- Holds a small antenna above an instrument case, for radio tests on the ground.
- Datum: the top of a 4 mm aluminium foot plate, to which the post is welded upright. The plate has a 5 mm hole on the post's axis.
- Antenna: 0.3 kg and 150 mm tall. A socket in its underside, 22.1 mm wide and 30 mm deep, goes over the post and is bonded.
- The antenna's underside should be at least 110 mm above the datum, clear of screws and of its hanging cable.
- Load: somebody's elbow, taken as 50 N at the antenna's middle.
- Indoor use; one a year.

The antenna's socket calls for 22 mm outside diameter, which is a stock tube size, so the post needs no turning. I saw it from 22 × 1.5 mm tube in 6061 aluminium, which welds to the foot.

With a length of 160 mm, 30 mm goes into the socket and the antenna's underside stands 130 mm above the foot. Its middle is then at 205 mm. A 50 N knock there gives 50 × 205 = 10,250 N mm at the weld, and the tube's 464 mm³ make that 22 MPa, low even for metal softened by welding. Solid bar would be more than three times as heavy for no use.

Both ends are cut square. The tube stays open inside, so the hole in the foot vents it while it is welded and when the antenna is bonded on.

The model, in CadQuery:

```python
"""Antenna post."""

import cadquery as cq

STRUT_D = 22
STRUT_WALL = 1.5
PICK_UP_POST = 160
d = STRUT_D
wall = STRUT_WALL
length = PICK_UP_POST

result = cq.Workplane("XY").circle(d / 2).circle(d / 2 - wall).extrude(length)
```
